- Removable frame under a robot vacuum's brush roller. It holds the roller in and slides over rugs. Owners take it off by hand to clear hair.
- Datum: x to the right of centre, y forward of the wheel axle, z from the floor.
- Roller: axis y 12, z 20, radius 20.5, x -69 to 75.
- Left end: gearbox nose, 22.6 mm across, to x -73.1.
- Right end: loose bearing block, 12 mm square, with a round flange 20 mm across, flange face at x 80.3. The housing's end wall is x 85 to 87, with a slot for the block, 13.8 mm wide and open at the bottom. The block needs the 4.7 mm gap between flange and wall when the roller is withdrawn, but must not use it while running.
- Housing's lower edge z 10. Lugs at x ±28, 9 wide, top z 20, end faces 25 mm ahead of and behind the roller's axis.
- Chassis opening: x -76.7 to 89.7, y -15.7 to 39.7.
- Rubber wiper strip 150 × 6 × 1.2 behind the roller.
- Crumbs 4 mm high must get in.
- The floating brush head weighs about 0.3 kg.
- 30,000 a year.

No tools means snap hooks. Four grip the housing's lugs, in pairs at x ±28, and should let go at about 10 N each, which is to be tested. A tapered window under each barb lets the mould form it without a slide. ABS, injection moulded, is springy enough for this.

The frame rides 2 mm above the floor. Ahead of the roller it is cut away to 5 mm over a width of 149 mm, so that crumbs pass between two skids. The skids' fronts rise at 25°, so a rug's edge lifts the light brush head.

The roller could creep out of its drive through the 4.7 mm gap at the right. Two ribs 4.5 mm long fill that gap once the guard is on, and free it when the guard is off. Tabs outside the end wall locate the guard sideways, and a small pad carries the bearing block from below.

A ledge behind the roller backs the glued wiper strip.

CAD program (CadQuery, mm):

```python
"""Roller guard."""

import math
import cadquery as cq

WALL = 2
DRAFT, SHUT_OFF = 0.6, 3.2  # on walls, and on edges along which the halves of a mould meet
SIDES = (1, -1)  # right, left
BELLY_Z = 10
ROLLER = (12, 20)
CORE_X = -69
CORE_LENGTH = 144
CAP_T = 3
TUNNEL_R, TUNNEL_X = 21.5, (-75, 87)
GUARD, GUARD_Z, GUARD_WINDOW, GUARD_MOUTH_Z, HOOK_X, HOOK_Z = (-76, 89, -15, 39), 2, (-70, 79, -1, 29), 5, 28, 20
BLOCK_X = CORE_X + CORE_LENGTH + CAP_T + 0.3
BLOCK_SIZE = 12
STOP_Y, STOP_RIB, STOP_TAB, STOP_LEAD_IN = 7.2, 1.6, (4, 3), 1  # the guard's stops on both sides of the block: place, a rib's thickness, a tab's width and height
LIP_Y, LIP = -7.6, (150, 6, 1.2)


def grown(box, by):
    return box[0] - by, box[1] + by, box[2] - by, box[3] + by


def drafted(box, root, tip, draft=DRAFT, r=0):
    """A solid that has the outline at the level root and narrows toward the level tip."""
    x0, x1, y0, y1 = box
    outline = cq.Sketch().rect(x1 - x0, y1 - y0)
    if r:
        outline = outline.vertices().fillet(r)
    return (
        cq.Workplane("XY", origin=((x0 + x1) / 2, (y0 + y1) / 2, root))
        .placeSketch(outline)
        .extrude(tip - root, taper=draft)
    )


def across(points, x0, x1):
    """A (y, z) profile drawn out along x."""
    return cq.Workplane("YZ", origin=(x0, 0, 0)).polyline(points).close().extrude(x1 - x0)


def slope(height, draft=DRAFT):
    return height * math.tan(math.radians(draft))


HOOK_R = TUNNEL_R + WALL + 1.7  # the guard's hooks stand so far from the roller's axis


def hook_wedge(x):
    """The taper that a hook of the guard shares with the window under its barb."""
    return drafted((x - 3.8, x + 3.8, -50, 50), GUARD_Z - 0.6, 30, SHUT_OFF)


def hook_window(x, way, top):
    foot, lean = GUARD_Z - 0.6, slope(top - GUARD_Z + 0.6, SHUT_OFF)
    side = [(-2.15, foot), (0.25, foot), (0.1, top), (lean - 2.15, top)]
    return across([(ROLLER[0] + way * (HOOK_R + u), v) for u, v in side], x - 5, x + 5).intersect(hook_wedge(x))


floor, (y, z), (x0, x1, rear, front) = GUARD_Z + WALL, ROLLER, GUARD
mouth = GUARD_WINDOW[3]

guard = (
    drafted(GUARD, BELLY_Z, GUARD_Z, r=4)
    .cut(across([(rear - 0.1, GUARD_Z + 1.4), (rear - 0.1, GUARD_Z - 0.1), (rear + 2.2, GUARD_Z - 0.1)], -99, 99))
    .cut(across([(mouth - 4, GUARD_Z - 0.1), (front + 0.1, BELLY_Z - 1.4), (front + 0.1, GUARD_Z - 0.1)], -99, 99))  # a sill or a carpet lifts the head by this slope
    .cut(drafted((*GUARD_WINDOW[:2], y, front), GUARD_Z - 1, GUARD_MOUTH_Z, 0))  # crumbs pass between the two skids
)

# What is open upward in the guard: the roller's trough, and the notch for the gearbox's nose.
trough = across(
    [(rear, floor), (mouth - 4, floor), (mouth, GUARD_MOUTH_Z + 1.2), (y + TUNNEL_R, BELLY_Z), (rear, BELLY_Z)], -99, 99
).intersect(drafted(grown(GUARD, -1.8), BELLY_Z, floor, r=2.2))
notch = drafted((x0 - 1, x0 + 3, y - 8, y + 8), BELLY_Z, z - 11.7, SHUT_OFF)
guard = guard.cut(trough).cut(notch)

guard = (
    guard.union(drafted((x0 + 1, x1 - 1, LIP_Y - LIP[2] - 1.6, LIP_Y - LIP[2] + 0.02), floor, BELLY_Z))
    .cut(drafted(GUARD_WINDOW, GUARD_Z, GUARD_MOUTH_Z + 1.2, 0))
    .cut(drafted((-LIP[0] / 2 + 2.9, LIP[0] / 2 + 3.1, LIP_Y - LIP[2], LIP_Y + 0.1), GUARD_Z, GUARD_MOUTH_Z + 1.2, 0))
    .union(drafted((TUNNEL_X[1] - 1.9, TUNNEL_X[1] + 0.6, y - 6, y + 6), floor, z - BLOCK_SIZE / 2 - 0.05))  # carries the idle end's block
)

wall_x = TUNNEL_X[1]
# ribs between block and end wall keep the roller in its drive
ribs = (
    cq.Workplane("XY", origin=((BLOCK_X + wall_x) / 2, y, floor))
    .pushPoints([(0, s * (STOP_Y + STOP_RIB / 2)) for s in SIDES])
    .rect(wall_x - BLOCK_X - 2 * WALL - 0.2, STOP_RIB)
    .extrude(z - floor, taper=DRAFT)
    .edges("|Y and >Z")
    .chamfer(STOP_LEAD_IN)
)
# with the tabs outside that wall they locate the guard
tabs = (
    cq.Workplane("XY", origin=((wall_x + 0.2 + x1) / 2, y, BELLY_Z))
    .pushPoints([(0, s * (STOP_Y + STOP_TAB[0] / 2)) for s in SIDES])
    .rect(x1 - wall_x - 0.2, STOP_TAB[0])
    .extrude(STOP_TAB[1], taper=DRAFT)
    .edges("|Y and >Z")
    .edges("<X")
    .chamfer(STOP_LEAD_IN)
)
guard = guard.union(ribs).union(tabs)

hook = [(0.1, BELLY_Z), (0, HOOK_Z - 0.15), (-0.9, HOOK_Z + 0.75), (-0.9, HOOK_Z + 1.1), (0.3, HOOK_Z + 3.2), (1.1, HOOK_Z + 3.2), (1.4, BELLY_Z)]
for x in (s * HOOK_X for s in SIDES):  # snap hooks, each with a window under its barb; a pull of 10 N on each lets it go
    for way in SIDES:
        barb = across([(y + way * (HOOK_R + u), v) for u, v in hook], x - 5, x + 5).intersect(hook_wedge(x))
        guard = guard.union(barb).cut(hook_window(x, way, BELLY_Z))

result = guard
```
